- Purpose: carries an exercise bike's handlebar and slides with it, fore and aft, along a six-sided steel tube 38 mm across flats, which has a ridge at the top and at the bottom.
- Datum: the rear end, on the slide's axis.
- Guides: a plastic sleeve plugs 20 mm into each end; it is six-sided, 46 mm across flats. Each has a 6 mm barb, 16 mm from its end, on the flat that faces down and to the right.
- Clamp: a 14 mm block pushes in through the lower left ridge, 43 mm from the datum, from a boss welded there.
- Above: two box-tube supports, notched to the top ridge, are welded on at about 16 and 72 mm.
- Load: 900 N down, 326 mm ahead of the datum.
- Painted surroundings, sweat; 3,000 a year.

The sleeves dictate a six-sided bore of 46 mm, and the part has to weld to steel supports, so I make it from 2 mm mild steel sheet. A blank is laser-cut, closed over a hexagonal mandrel and welded along its seam. That needs no press tool. The inside corners have a 2 mm radius.

It is 86 mm long. That leaves 46 mm between the two plugs for the clamp block, which enters in the middle, and spreads the sleeves against the handlebar's tilt. The moment about the middle is 900 × 0.283 = 255 N·m. If the socket alone took all of it, the stress would be 255,000 / 3,780 = 67 MPa, and a little more at the block's hole.

The holes are drilled after the seam is welded, so that heat doesn't move them: 14.5 mm for the block, and 6.5 mm for each barb.

The model, in FreeCAD:

```python
"""Socket. From the rear end z runs ahead, x down and y to the left."""

from math import cos, radians, sin, sqrt

import FreeCAD as App
import Part
from FreeCAD import Vector

SOCKET_BORE = 46
HEX_BEND = 2
SOCKET_X, SOCKET_LENGTH, SOCKET_T, SOCKET_BOSS_X = 388, 86, 2, 431
NUB_D, NUB_Z = 6, 16
NUBS = (-30, -30)  # where the plugs' barbs face, rear and front
BLOCK_D = 14


def corner(across):
    """From the middle of a hexagon to its sharp corner."""
    return across / sqrt(3)


SOCKET_AF = SOCKET_BORE + 2 * SOCKET_T


def hexagon(across, r):
    """A hexagonal bar; its ridges lie on x."""
    c = corner(across)
    points = [Vector(c * cos(radians(a)), c * sin(radians(a)), 0) for a in range(0, 360, 60)]
    outline = Part.makePolygon(points + points[:1])
    bar = Part.Face(outline).extrude(Vector(0, 0, SOCKET_LENGTH))
    ridges = [e for e in bar.Edges if e.BoundBox.ZLength > SOCKET_LENGTH / 2]
    return bar.makeFillet(r, ridges)


def hole(r, angle, z, d, depth):
    """A drill that starts at radius r and runs in towards the axis."""
    x, y = cos(radians(angle)), sin(radians(angle))
    return Part.makeCylinder(d / 2, depth, Vector(r * x, r * y, z), Vector(-x, -y, 0))


result = hexagon(SOCKET_AF, HEX_BEND + SOCKET_T).cut(hexagon(SOCKET_BORE, HEX_BEND))
result = result.cut(hole(corner(SOCKET_AF), 60, SOCKET_BOSS_X - SOCKET_X, BLOCK_D + 0.5, 15))
for angle, z in zip(NUBS, (NUB_Z, SOCKET_LENGTH - NUB_Z)):
    result = result.cut(hole(SOCKET_AF / 2, angle, z, NUB_D + 0.5, 9))

Part.show(result)
```
